Design the fixed body of a small air slide, 3,000 a year. Datum: base centre, front end; x rearward, y to ports, z up.

- Two 12 mm pistons at y ±10, z 8. Plugs at both ends, seals 12.6 free, behind circlips (groove 13.6 × 1.1).
- M5 air fittings, 4 mm studs, at x 21 and 54; 7 bar, proof 10.5.
- Guide block 22.6 wide, seated at z 16.5: M3 screws at x 8.2 and 33.2, 2 mm pin at x 21.2, y 3. It brings yaw.
- Table moves above z 18.8.
- Side bracket, 9.5 thick, centred at x 7.25: M4 at z 3.8 and 12.2, 4 mm reach, 410 N forward.
- Rear bracket at x 66: M4 at y/z 0/4, 0/11.5, 19.5/11.5; 410 N rearward. Its M8 stopper, at y 15.5, z 22, screws in over the body, with its tip as far as x 59.
- Mounting at x 15 and 47: M5 below or M4 above, 4 mm pins.
- Round 4 mm switches on -y.

The constant outline and two undercut switch grooves suit an extrusion in 6061-T6, sawn to 66 mm and then milled. It leaves 2 mm under the bores and 2.5 mm between bore and guide seat.

The guide sits in a slot 22.63 wide and 1 deep, whose walls take yaw. The side bracket gets a seat 9.53 wide and 0.8 deep, because screws with 4 mm of thread should only clamp.

Each bore mouth is 13 mm for 5 mm, followed by a 20 degree cone, so seals pass the circlip groove without touching it and are led into the bore.

The port threads are 5.2 deep. Their drilled floors stop 0.5 short of the bore, and a 2.5 mm passage runs on through the first bore into the second, so one fitting feeds both. Mounting holes and guide screws share the 8 mm wall between the bores. A fourth M4 thread in the rear face allows mounting by the end.

CAD program (FreeCAD, mm):

```python
"""Body."""

import math

import FreeCAD as App
import Part
from FreeCAD import Vector

PITCH = {2: 0.4, 3: 0.5, 4: 0.7, 5: 0.8, 8: 1.0}  # coarse, but for M8 x 1
CLEAR = {2: 2.2, 3: 3.4, 4: 4.5}  # clearance holes
RUN_OUT = 1.6  # pitches of drilled hole under a tap
EDGE = 0.3  # broken edges and the mouths of holes
POSE = 1  # the table stands this far out from the rear stopper
BODY_X = 12
BODY_L, BODY_W = 66, 46
SIDE_H, SHOULDER_H, SHOULDER_Y = 15.8, 18.4, 19.5
LEDGE_H, CHANNEL_W = 17.5, 37  # the channel under the table, wide enough for the rear stopper to screw in over it
FLOOR_H = 16.5  # the guide block's seat, a slot in that channel: its walls aim the guide and take the stoppers' yaw
SEAT_PLAY = 0.03  # of guide block and front bracket between the walls of their seats
BODY_CORNER = 0.5
SENSOR_D, SENSOR_Y, SENSOR_Z = 4.4, -20.6, (6.2, 12.4)  # grooves for round 4 mm switches
SENSOR_MOUTH, SENSOR_LIP = 3.2, 0.5
BORE_D, BORE_Y, BORE_Z = 12, 10, 8
MOUTH_D, MOUTH_DEEP = 13, 5  # the ends of the bores are stepped, so that no seal touches a circlip groove on its way in
LEAD_ANGLE = 20  # the whole step is a cone, which starts wider than every seal and leads it into the bore
CLIP_GROOVE_D = 13.6
CLIP_GROOVE_W = 1.1
CLIP_EDGE = 1.2
PORT_X, PORT_DEEP, PASSAGE_D = (21, 54), 5.2, 2.5  # M5 x 0.8 ports for the 4 long studs of ISO 16030 fittings: retract, extend
MOUNT_CBORE_D, MOUNT_SEAT_H = 8, 12.2  # M5 from below, or M4 bolts from above
DOWEL_D, DOWEL_DEEP, DOWEL_SLOT = 4, 4, 5  # 4 H9 locating holes and slots
DOWEL_PILOT_D, DOWEL_PILOT_DEEP = 3.8, 4.6  # drilled on under the reamer
BASE_DOWEL_X, BASE_SLOT_X = 25, 40.5
GUIDE_CBORE_D, GUIDE_CBORE_DEEP = 6, 5
SEAT_DEEP = 0.8
FRONT_SCREW_Z, SIDE_THREAD = (3.8, 12.2), 5.1  # the side threads take 4 of screw: the bore lies behind
REAR_SCREWS = [(0, 4), (0, 11.5), (19.5, 11.5)]  # y, z
REAR_THREADS, REAR_THREAD = [*REAR_SCREWS, (19.5, 4)], 7.6  # also for mounting by the end
PLATE_T = 8
ACCESS_X = (18, 50)
MOUNT_X = [PLATE_T + POSE + x - BODY_X for x in ACCESS_X]  # in the body, right under the table's access holes when the table is at the rear
BALL_Y = 11.5
RACE_GAP = 0.4  # between block and table
BLOCK_X = 17.2
BLOCK_W = 2 * BALL_Y - RACE_GAP
BLOCK_SCREW_X = (3, 28)
BLOCK_PIN = (16, 3)
PIN_D = 2
PIN_IN_BODY = 4
BRACKET_T = 9.5
FRONT_BRACKET_X = 14.5
SIDES = (-1, 1)
UP, DOWN, FRONT, REAR = Vector(0, 0, 1), Vector(0, 0, -1), Vector(-1, 0, 0), Vector(1, 0, 0)
LEFT = Vector(0, 1, 0)
SEAT_Y = BODY_W / 2 - SEAT_DEEP
SEAT_X = FRONT_BRACKET_X + BRACKET_T / 2 - BODY_X
BLOCK_IN_BODY = BLOCK_X - BODY_X
BODY_PIN = Vector(BLOCK_IN_BODY + BLOCK_PIN[0], BLOCK_PIN[1], FLOOR_H)
BLOCK_SEAT_W, BRACKET_SEAT_W = BLOCK_W + SEAT_PLAY, BRACKET_T + SEAT_PLAY


def both_halves(half):
    """A closed outline from its half on +y."""
    return [*half, *[(-y, z) for y, z in reversed(half)]]


def hole(point, way, d, deep):
    """A plain hole in a face that looks that way."""
    return Part.makeCylinder(d / 2, deep, point, -way)


def countersink(point, way, d, half_angle):
    return Part.makeCone(d / 2, 0, d / 2 / math.tan(math.radians(half_angle)), point, -way)


def chamfered_hole(point, way, d, deep):
    return [hole(point, way, d, deep), countersink(point, way, d + 2 * EDGE, 45)]


def tapped_hole(point, way, d, deep):
    """A blind thread, with its drilled hole beneath."""
    return [*chamfered_hole(point, way, d, deep),
            hole(point, way, d - PITCH[d], deep + RUN_OUT * PITCH[d])]


def dowel_hole(point, way):
    return [*chamfered_hole(point, way, DOWEL_D, DOWEL_DEEP),
            hole(point, way, DOWEL_PILOT_D, DOWEL_PILOT_DEEP)]


def sensor_groove(z):
    """The outline of a switch groove in the side at -y, from its upper lip to its lower one."""
    side, mouth, r = -BODY_W / 2, SENSOR_MOUTH / 2, SENSOR_D / 2
    neck = SENSOR_Y - math.sqrt(r ** 2 - mouth ** 2)
    bend = SENSOR_LIP * (1 - math.sqrt(0.5))
    upper, lower = [
        [Vector(0, side, z + s * (mouth + SENSOR_LIP)),
         Vector(0, side + bend, z + s * (mouth + bend)),
         Vector(0, side + SENSOR_LIP, z + s * mouth),
         Vector(0, neck, z + s * mouth)]
        for s in (1, -1)]
    return upper[0], lower[0], [
        Part.Arc(upper[0], upper[1], upper[2]).toShape(),
        Part.LineSegment(upper[2], upper[3]).toShape(),
        Part.Arc(upper[3], Vector(0, SENSOR_Y + r, z), lower[3]).toShape(),
        Part.LineSegment(lower[3], lower[2]).toShape(),
        Part.Arc(lower[2], lower[1], lower[0]).toShape()]


def body_section():
    """The extruded outline of the body, without its bores."""
    side, channel, seat = BODY_W / 2, CHANNEL_W / 2, BLOCK_SEAT_W / 2
    outline = both_halves([
        (side - BODY_CORNER, 0), (side, BODY_CORNER), (side, SIDE_H), (SHOULDER_Y, SHOULDER_H), (channel, SHOULDER_H), (channel, LEDGE_H), (seat, LEDGE_H), (seat, FLOOR_H)])
    # round from the foot of the side with the grooves to its top, then down along the grooves
    points = [Vector(0, y, z) for y, z in outline[-2:] + outline[:-2]]
    edges = Part.makePolygon(points).Edges
    last = points[-1]
    for z in reversed(SENSOR_Z):
        start, end, groove = sensor_groove(z)
        edges += [Part.LineSegment(last, start).toShape(), *groove]
        last = end
    edges.append(Part.LineSegment(last, points[0]).toShape())
    return Part.Face(Part.Wire(edges))


def slot(x, length, width, deep):
    """A slot along x in the base."""
    r, half = width / 2, (length - width) / 2
    a, b = Vector(x - half, -r, 0), Vector(x + half, -r, 0)
    c, d = Vector(x + half, r, 0), Vector(x - half, r, 0)
    outline = Part.Wire([
        Part.LineSegment(a, b).toShape(),
        Part.Arc(b, Vector(x + half + r, 0, 0), c).toShape(),
        Part.LineSegment(c, d).toShape(),
        Part.Arc(d, Vector(x - half - r, 0, 0), a).toShape()])
    return Part.Face(outline).extrude(UP * deep)


body = body_section().extrude(REAR * BODY_L)
cuts = []

# bores, with a mouth, a lead-in and a circlip groove at each end
for side in SIDES:
    cuts.append(hole(Vector(0, side * BORE_Y, BORE_Z), FRONT, BORE_D, BODY_L))
    for way, x in ((FRONT, 0), (REAR, BODY_L)):
        end = Vector(x, side * BORE_Y, BORE_Z)
        cuts += chamfered_hole(end, way, MOUTH_D, MOUTH_DEEP)
        cuts.append(countersink(end - way * MOUTH_DEEP, way, MOUTH_D, LEAD_ANGLE))
        cuts.append(hole(end - way * CLIP_EDGE, way, CLIP_GROOVE_D, CLIP_GROOVE_W))

# each port's drilling runs through the first bore into the second
for x in PORT_X:
    port = Vector(x, BODY_W / 2, BORE_Z)
    cuts += tapped_hole(port, LEFT, 5, PORT_DEEP)
    cuts.append(hole(port, LEFT, PASSAGE_D, BODY_W / 2 + BORE_Y))

# seat and threads of the front bracket
cuts.append(Part.makeBox(BRACKET_SEAT_W, 2 * SEAT_DEEP, SHOULDER_H, Vector(SEAT_X - BRACKET_SEAT_W / 2, SEAT_Y, 0)))
for z in FRONT_SCREW_Z:
    cuts += tapped_hole(Vector(SEAT_X, SEAT_Y, z), LEFT, 4, SIDE_THREAD)
for y, z in REAR_THREADS:
    cuts += tapped_hole(Vector(BODY_L, y, z), REAR, 4, REAR_THREAD)

# mounting and locating holes
for x in MOUNT_X:
    cuts += chamfered_hole(Vector(x, 0, 0), DOWN, 5, FLOOR_H)
    cuts.append(hole(Vector(x, 0, FLOOR_H), UP, MOUNT_CBORE_D, FLOOR_H - MOUNT_SEAT_H))
cuts += dowel_hole(Vector(BASE_DOWEL_X, 0, 0), DOWN)
cuts.append(slot(BASE_SLOT_X, DOWEL_SLOT, DOWEL_D, DOWEL_DEEP))

# screws and pin of the guide block
for x in BLOCK_SCREW_X:
    screw = Vector(BLOCK_IN_BODY + x, 0, 0)
    cuts.append(hole(screw, DOWN, CLEAR[3], SHOULDER_H))
    cuts.append(hole(screw, DOWN, GUIDE_CBORE_D, GUIDE_CBORE_DEEP))
cuts += chamfered_hole(BODY_PIN, UP, PIN_D, PIN_IN_BODY)

for tool in cuts:
    body = body.cut(tool)

result = body.removeSplitter()
Part.show(result)
```
